- Connects the lead screw's nut to the edge of a router's vertical slide. Sizes count from the nut's axis.
- Nut: body up to 19.9 mm across and 40 mm long, pointing down; flange 33 mm across on top, with four M3 clearance holes on a rectangle of 12 × 23 mm. The nut may be turned by 90° in the block.
- Slide: a plate 10 mm thick. Its edge faces the block 22.5 mm to the left, and lies between 10 and 20 mm behind the axis.
- In that edge are two M5 threads, 13 mm deep and 24 mm apart in height, 15 mm behind the axis. They are reached only from the right.
- Vertical thrust up to 622 N, both ways.
- 100 a year, in dusty air.

The thrust acts 22.5 mm beside the slide's edge, so it tries to tilt the block with 622 × 22.5 = 14 N m. The block is therefore as tall as the nut's body, 40 mm, and bears on the edge over that height. Tilting about one end, it pulls the farther screw with about 410 N.

It is milled from 6061-T6, 44 × 40 mm in plan, and bored 20 mm for the nut. Two 5.5 mm holes run across the full 44 mm, so long M5 screws enter from the right and reach 11 mm into the slide.

These holes pass behind the bore with 2.2 mm of wall between them. The four M3 threads for the nut's flange are set with their long spacing from left to right. Turned the other way, the rear pair would run into the upper cross hole. The cross holes are drilled in a jig after milling.

The model, in CadQuery:

```python
"""Z nut block."""

import cadquery as cq

CORE = {3: 2.5, 4: 3.3, 5: 4.2, 6: 5.0, 8: 6.8}
CLEAR = {3: 3.4, 4: 4.5, 5: 5.5, 6: 6.6, 8: 9.0}
THREAD_DEPTH = {3: 8, 4: 10, 5: 13, 8: 24}
DRILL_DEPTH = {3: 10, 4: 12.5, 5: 15, 8: 28}
NUT_D = 20
NUT_L = 40
NUT_BOLTS = [(a * 6, b * 11.5) for a in (1, -1) for b in (1, -1)]
NUT_HEIGHT = 22.5
Z_NUT_BOLT_Y = 15
Z_NUT_BOLTS = [-12, 12]
Z_NUT_BLOCK_Y = (-19, 21)
Z_NUT_BLOCK_L = 44


def tap(body, d, places):
    """Blind tapped holes, drilled down from the body's workplane."""
    return (
        body.pushPoints(places)
        .hole(d, THREAD_DEPTH[d])
        .pushPoints(places)
        .hole(CORE[d], DRILL_DEPTH[d])
    )


Z_NUT_BLOCK_HOLES = [(Z_NUT_BOLT_Y, z - NUT_L / 2) for z in Z_NUT_BOLTS]
Z_NUT_FLANGE_HOLES = [(y, x) for x, y in NUT_BOLTS]

block = (
    cq.Workplane("XY")
    .center(Z_NUT_BLOCK_L / 2 - NUT_HEIGHT, sum(Z_NUT_BLOCK_Y) / 2)
    .rect(Z_NUT_BLOCK_L, Z_NUT_BLOCK_Y[1] - Z_NUT_BLOCK_Y[0])
    .extrude(-NUT_L)
    .edges("|Z")
    .fillet(1)
    .copyWorkplane(cq.Workplane("XY"))
    .circle(NUT_D / 2)
    .cutBlind(-NUT_L)
    .copyWorkplane(cq.Workplane("YZ", origin=(Z_NUT_BLOCK_L - NUT_HEIGHT, 0, 0)))
    .pushPoints(Z_NUT_BLOCK_HOLES)
    .hole(CLEAR[5])
    .copyWorkplane(cq.Workplane("XY"))
)
block = tap(block, 3, Z_NUT_FLANGE_HOLES)

result = block
```
